Design the underside cover of a toy quadcopter. It houses the sliding battery and the infrared parts. Millimetres, origin on the floor at mid-body, y forward; stay above z 7.

- Frame: flat underside at z 22; 1.4 screws at ±(18.3, 7.9) and (0, 31); two slots, 1.1 × 3.2, at (±14.65, −10.5); rails with outer faces at x ±14.1.
- Battery: 28 wide, slides in from the rear, z 9.4 to 20.6, front at y 19.1; its 6.2 × 3.4 plug goes on at z 15.8 into a socket 8 wide, y 21.9 to 26.9, bottom z 13.3.
- Receivers, 4 mm lenses at z 19.6: (±24.3, 0) looking sideways, (18.8, −2.9) looking back, (−18.8, 2.9) looking ahead.
- Floor receiver: lens at (−21.2, 0), z 13.4. Floor emitter: hood 5 across at (19.4, 0.8), mouth z 10.9.

The battery weighs 15 g and sees 200 g in a drop. Yearly need: 200,000.

A thin tub with pockets, open upward and to the rear, suits injection moulding in ABS with 0.9 mm walls.

The bay is 30.2 mm wide outside and its floor's underside lies at z 8.5. Walls lean 0.6°, which leaves the battery about 0.17 mm a side. The floor's rear edge is bevelled so that the pack finds its way in.

With the rear open, the side walls could spread under a knock. A tab on each wall therefore enters the frame's slot near that end, and the frame's rails stand just inside the walls.

Two side lugs, 9 mm wide, surround the receivers. Notches run from below each lens up to the rim, so the core forms them without slides. Round holes in the lugs' floors serve the parts that look down. A nose in front houses the socket. Screw ears, 1.3 mm thick, sit beside the lugs and on the nose. Eight slots in the floor let air to the battery.

CAD program (build123d, mm):

```python
"""Belly."""

from functools import cache
from math import radians, tan
from build123d import *

WALL = 0.9  # the least that ABS fills
NEST = 0.2
DRAFT = 1
FINE_DRAFT = 0.6  # the battery bay, lugs, nose, tabs and the plug's way in
SHUT_DRAFT = 4  # side openings, where steel shuts on steel
SEAM_Z = 22  # the frame's underside, where the rim lies
CLEAR_D = 1.6
SIDE_SCREW_AT, NOSE_SCREW_AT = (18.3, 7.9), 31  # the belly's screws
EYE_D = 5
LEAD_PITCH = 2.54
RECEIVER_T = 2.8
RECEIVER_LENS_R = 2
LENS_ALONG, LEG_BACK = 4.4, 1.2  # from the end that its legs leave to the lens, and from its back to the legs
RECEIVER_TOP, SIDE_RECEIVER_AT, END_RECEIVER_AT, WINDOW_D = 24, 22.7, (18.8, -LEAD_PITCH / 2), 4.6
FLOOR_RECEIVER_AT = 15.6
FLOOR_LED_AT = (19.4, 0.8)
BELLY_W, BELLY_FRONT, BELLY_Z, BELLY_CORNER_R, BELLY_EDGE_R = 30.2, 20.3, 8.5, 3.3, 1.5
BELLY_REAR, REAR_DRAFT = -17, 3
TAB_Y, TAB_L, TAB_H = -10.5, 3, 2  # a tab on each wall enters the frame, and keeps the bay's open end from spreading
LUG_W, LUG_OUT, LUG_Z, NOSE_W, NOSE_OUT = 9, 25.7, 12.3, 10.2, 28.1
EAR_W, EAR_T, VENT_W, VENT_L, VENT_PITCH, VENT_ROWS_APART = 5, 1.3, 2.6, 11, 5.5, 15
CASE_Z = BELLY_Z + WALL
BEVEL_L = 0.7
BEVEL_H = 0.4
POWER_PLUG_W = 6.2
POWER_SOCKET_Y = 21.9


def lean(height, angle=DRAFT):
    return height * tan(radians(angle))


def level(z):
    return Plane.XY.offset(z)


RIGHT, LEFT = LUGS = [Location((0, 0, 0), a) for a in (0, 180)]
BELLY_SCREWS = [*(lug * Pos(*SIDE_SCREW_AT) for lug in LUGS), Pos(0, NOSE_SCREW_AT)]
RECEIVERS = [lug * place for lug in LUGS for place in (Pos(SIDE_RECEIVER_AT, 0), Location((*END_RECEIVER_AT, 0), -90))]  # each looks along its x
FLOOR_LENS_AT = FLOOR_RECEIVER_AT + LEG_BACK + LENS_ALONG


def belly_tabs(play):
    with BuildSketch(level(SEAM_Z)) as plan:
        with Locations((0, TAB_Y)):
            with GridLocations(BELLY_W - WALL, 0, 2, 1):
                Rectangle(WALL + 2 * play, TAB_L + 2 * play)
    return plan.sketch


def bay(inset):
    """The battery bay, drawn on past its open rear end."""
    with BuildPart() as box:
        with BuildSketch(level(SEAM_Z)):
            RectangleRounded(BELLY_W - 2 * inset, 2 * (BELLY_FRONT - inset), BELLY_CORNER_R - inset)
        extrude(amount=BELLY_Z + inset - SEAM_Z, taper=FINE_DRAFT)
        fillet(box.edges().group_by(Axis.Z)[0], BELLY_EDGE_R - inset)
    return box.part


def lug(width, start, end, inset):
    with BuildPart() as box:
        with BuildSketch(level(SEAM_Z)) as plan:
            with Locations(((start + end - inset) / 2, 0)):
                Rectangle(end - inset - start, width - 2 * inset)
            fillet(plan.vertices().group_by(Axis.X)[-1], 1.2 - inset)
        extrude(amount=LUG_Z + inset - SEAM_Z, taper=FINE_DRAFT)
    return box.part


def lens_notch():
    """Opens a lug's wall before a receiver, from under its lens up to the rim."""
    sill = RECEIVER_TOP - LENS_ALONG - WINDOW_D / 2
    with BuildPart() as notch:
        with BuildSketch(level(sill)):
            with Locations((RECEIVER_T - LEG_BACK, 0)):
                Rectangle(RECEIVER_LENS_R, WINDOW_D, align=(Align.MIN, Align.CENTER))
        extrude(amount=SEAM_Z + 1 - sill, taper=-SHUT_DRAFT)
    return notch.part


@cache
def make_belly():
    nose, (x, y) = Location((0, 0, 0), 90), SIDE_SCREW_AT
    with BuildPart() as belly:
        add(bay(0))
        with Locations(*LUGS):
            add(lug(LUG_W, BELLY_W / 2 - 2, LUG_OUT, 0))
        with Locations(nose):
            add(lug(NOSE_W, BELLY_FRONT - 2, NOSE_OUT, 0))
        with BuildSketch(level(SEAM_Z)):  # an ear in a corner beside each lug, and one on the nose
            with Locations(*LUGS):
                RectangleRounded(x + EAR_W / 2, y + EAR_W / 2, EAR_W / 2, align=(Align.MIN, Align.MIN))
            with Locations(nose * Pos(NOSE_SCREW_AT - EAR_W / 2, 0)):
                SlotCenterToCenter(EAR_W, EAR_W + 1)
            with Locations(*BELLY_SCREWS):
                Circle(CLEAR_D / 2, mode=Mode.SUBTRACT)
        extrude(amount=-EAR_T)
        add(bay(WALL), mode=Mode.SUBTRACT)
        extrude(belly_tabs(0), amount=TAB_H, taper=FINE_DRAFT)
        with Locations(*LUGS):
            add(lug(LUG_W, BELLY_W / 2 - 0.05, LUG_OUT, WALL), mode=Mode.SUBTRACT)
        with Locations(*RECEIVERS):
            add(lens_notch(), mode=Mode.SUBTRACT)
        with Locations(LEFT * Pos(FLOOR_LENS_AT, 0, LUG_Z)):
            Hole(WINDOW_D / 2, 2 * WALL)
        with Locations(RIGHT * Pos(*FLOOR_LED_AT, LUG_Z)):
            Hole(EYE_D / 2 + NEST, 2 * WALL)
        with Locations(nose):
            add(lug(NOSE_W, POWER_SOCKET_Y - NEST, NOSE_OUT, WALL), mode=Mode.SUBTRACT)
        with BuildSketch(level(LUG_Z + WALL)):  # way in for the battery's plug
            with Locations((0, BELLY_FRONT)):
                Rectangle(POWER_PLUG_W + 0.6, 4 * WALL)
        extrude(amount=SEAM_Z - LUG_Z, taper=-FINE_DRAFT, mode=Mode.SUBTRACT)
        with BuildSketch(level(BELLY_Z)):
            with GridLocations(VENT_PITCH, VENT_ROWS_APART, 4, 2):
                SlotOverall(VENT_L, VENT_W, rotation=90)
        extrude(amount=WALL, mode=Mode.SUBTRACT)
        with BuildSketch(Plane.YZ):  # the floor's lead-in
            Polygon((BELLY_REAR, CASE_Z - BEVEL_H), (BELLY_REAR + BEVEL_L, CASE_Z), (BELLY_REAR, CASE_Z), align=None)
        extrude(amount=BELLY_W / 2 - 2 * BELLY_EDGE_R, both=True, mode=Mode.SUBTRACT)
        split(bisect_by=Plane((0, BELLY_REAR, BELLY_Z), z_dir=(0, 1, -lean(1, REAR_DRAFT))))
    return belly.part


result = make_belly()
```
